Thirteen rollers already lie in a bearing's outer ring, evenly spaced, when this part slides in along the axis to keep them apart. A separate cover then closes the other side for good, with no loose fasteners.

Measured from the rollers' middle plane:

- Rollers: 9 mm across, 10 mm long, on a 46.5 mm pitch circle.
- Cover: PA6-GF30, underside at +5.075 mm. Midway between rollers, on a 47.1 mm circle, it has sockets 2.8 mm (radial) × 1.6 mm, 1 mm deep, with a 0.1 mm chamfer round the mouth. From each a 1.7 × 1.0 mm hole leads to a recess floor at +7.0; the outer face is at +7.5.
- Outer ring's ribs: 52.5 mm bore. Inner ring's flange, on the negative side: 41.2 mm across. Clear both by 0.3 mm.
- Bearing's side face: -8 mm.
- With the inner ring out, a top roller may hang 0.6 mm low at mid-length, including this part's own sag.
- Gear oil, -20 to 100 °C; 200,000 a year.

Matching the cover's PA6-GF30 allows an ultrasonic weld, and moulding suits 200,000 a year. The part is a side ring with 13 bars, open toward the cover, so the core draws out of the pockets along the axis.

Each pocket is 9.15 mm across at its floor and 10.15 mm long, and 0.5° of draft opens it to 9.33 mm. That leaves bars 1.98 mm wide at the floor and 1.80 mm at the end. Lips narrow the mouth to 8.15 mm at the floor. A roller sinks about 0.28 mm between them at mid-length, and the comb sags as much on the lower rollers: about 0.55 mm in all.

On each bar a 2.8 × 1.6 mm tenon, 0.5 mm high, fills half the socket's depth and takes the sideways push. The 2 × 1.3 mm stud above it is 0.3 mm larger than its hole, and that excess melts. A 0.3 mm chamfer lets its tip enter. The side ring, 42.6 to 51.6 mm across, clears the flange by 0.7 mm and the ribs by 0.45 mm.

The part in CadQuery (millimetres):

```python
"""Cage comb. The back side ring, with its bars and their tenons and studs."""

from math import radians, tan
import cadquery as cq

ROLLERS = 13
ROLLER_D = 9
ROLLER_L = 10
PITCH_D = 46.5
CAGE_BORE = 42.6
CAGE_D = 51.6
CAGE_W = 15
CAGE_EDGE = 0.4
DRAFT = 1
POCKET_DRAFT = 0.5
POCKET_D = ROLLER_D + 0.15  # at the floor; the draft adds 0.18 at the cover
POCKET_L = ROLLER_L + 0.15  # short, so that a half-supported roller tips little
POCKET_CORNER = 0.4
MOUTH = ROLLER_D - 0.85  # between the lips, on which the top rollers hang 0.55 low
STUD_CIRCLE = 47.1
TENON_L, TENON_W, TENON_H = 2.8, 1.6, 0.5  # fits its socket without play
STUD_L, STUD_W = 2, 1.3
STUD_H, STUD_TIP, STUD_ROOT = 2.3, 0.3, 0.1


def cage_section(face, end):
    """Half section of the cage, from a side face with round edges to the level end, toward which it is drafted."""
    inside, outside = CAGE_BORE / 2, CAGE_D / 2
    lean = abs(end - face) * tan(radians(DRAFT))
    points = [(inside, face), (outside, face), (outside - lean, end), (inside + lean, end), (inside, face)]
    return cq.Sketch().polygon(points).vertices("<Y").fillet(CAGE_EDGE).reset()


comb = (
    cq.Workplane("XZ")
    .placeSketch(cage_section(-CAGE_W / 2, POCKET_L / 2))
    .revolve(360, (0, 0, 0), (0, 1, 0))
)

# A pocket follows its roller, and the mouth blunts the inner lips
flare = POCKET_L * tan(radians(POCKET_DRAFT))
seat = (
    cq.Workplane(obj=cq.Solid.makeCone(POCKET_D / 2, POCKET_D / 2 + flare, POCKET_L, cq.Vector(0, 0, -POCKET_L / 2)))
    .faces("<Z")
    .edges()
    .fillet(POCKET_CORNER)
)
mouth = (
    cq.Workplane("YZ")
    .polyline([
        (-MOUTH / 2, -POCKET_L / 2),
        (MOUTH / 2, -POCKET_L / 2),
        (MOUTH / 2 + flare, POCKET_L / 2),
        (-MOUTH / 2 - flare, POCKET_L / 2),
    ])
    .close()
    .extrude(ROLLER_D / 2, both=True)
    .edges("|X")
    .edges("<Z")
    .fillet(POCKET_CORNER)
)
pocket = seat.union(mouth).val()
pockets = cq.Workplane("XY").polarArray(PITCH_D / 2, 0, 360, ROLLERS).eachpoint(lambda loc: pocket.moved(loc))
comb = comb.cut(pockets)

for length, width, start, end in (TENON_L, TENON_W, 0, TENON_H), (STUD_L, STUD_W, TENON_H, STUD_H):
    comb = comb.union(
        cq.Workplane("XY", origin=(0, 0, POCKET_L / 2 + start))
        .polarArray(STUD_CIRCLE / 2, 180 / ROLLERS, 360, ROLLERS)  # one on each bar
        .slot2D(length, width)
        .extrude(end - start, taper=DRAFT)
    )
    shoulders = comb.faces("|Z").faces(">Z[-2]").vals()
    roots = [edge for face in shoulders for wire in face.innerWires() for edge in wire.Edges()]
    comb = comb.newObject(roots).fillet(STUD_ROOT)
comb = comb.edges(">Z").chamfer(STUD_TIP)

result = comb
```
